Twenty-four a year, for the two upper corners of a drone's tail.

- Job: join the fin's spar to the stabilizer's spar.
- Datum: the point where the two spars' axes cross. From one to the other the line turns by 79.3°.
- Both spars are carbon tubes of 24 mm with a 22.2 mm bore. They end about 39.5 mm short of the datum.
- Inside the bend, the space is free to 26 mm from the datum, measured along the bisector.
- Load: the tail's 364 N of lift, spread over 1.45 m between the fins, bends each corner with up to 44 N m.
- It lies dry inside the skins and is never taken out.

The elbow has to go inside both tubes and carry bending round a corner. A bent tube does that in one piece, and a bend needs only a former and a mandrel. I use 6061, bent in the softer T4 state and then aged to T6.

The outside is 22 mm, which leaves 0.1 mm of glue all round in the spars. A glass scrim in the glue keeps the aluminium off the carbon, which would corrode it. With a 1.5 mm wall the section modulus is 464 mm³, so 44 N m gives 95 MPa in the straight legs against a yield of about 275. In the bend the tube flattens a little under load, which raises the peak in its wall to as much as 2.45 times that, or 233 MPa: it still holds, but with only about 15% to spare.

The bend radius is 44 mm, twice the diameter, which this tube takes without folding as long as the mandrel keeps its bore round. It also decides the room: the middle of the bend cuts inside the corner by 13 mm, and with half the tube's diameter its inner side lies 24 mm from the datum, inside the 26 mm allowed. Straight legs of 70 mm follow the bend, and about 67 mm of each lies in its spar for the bond.

The part in CadQuery (millimetres):

```python
"""Tail elbow. It runs along X to the corner at the origin, and turns toward Y."""

import math
import cadquery as cq

SMALL_D, SMALL_WALL = 24, 0.9  # front spar and tail spars
SLIP = 0.2
BOOM_Y = 820
STAB_Z = 442
STAB_Y = 724
RUDDER_SWEEP = 29
ELBOW_WALL, ELBOW_R, ELBOW_LEG = 1.5, 44, 70

CANT = math.atan2(BOOM_Y - STAB_Y, STAB_Z)
ELBOW_TURN = math.acos(math.cos(math.radians(RUDDER_SWEEP)) * math.sin(CANT))
ELBOW_D = SMALL_D - 2 * SMALL_WALL - SLIP

out = ELBOW_R * math.tan(ELBOW_TURN / 2)
way = (math.cos(ELBOW_TURN), math.sin(ELBOW_TURN))
path = (
    cq.Workplane("XY")
    .moveTo(-out - ELBOW_LEG, 0)
    .lineTo(-out, 0)
    .tangentArcPoint((out * way[0], out * way[1]), relative=False)
    .lineTo((out + ELBOW_LEG) * way[0], (out + ELBOW_LEG) * way[1])
)

result = (
    cq.Workplane("YZ", origin=(-out - ELBOW_LEG, 0, 0))
    .circle(ELBOW_D / 2)
    .circle(ELBOW_D / 2 - ELBOW_WALL)
    .sweep(path)
)
```
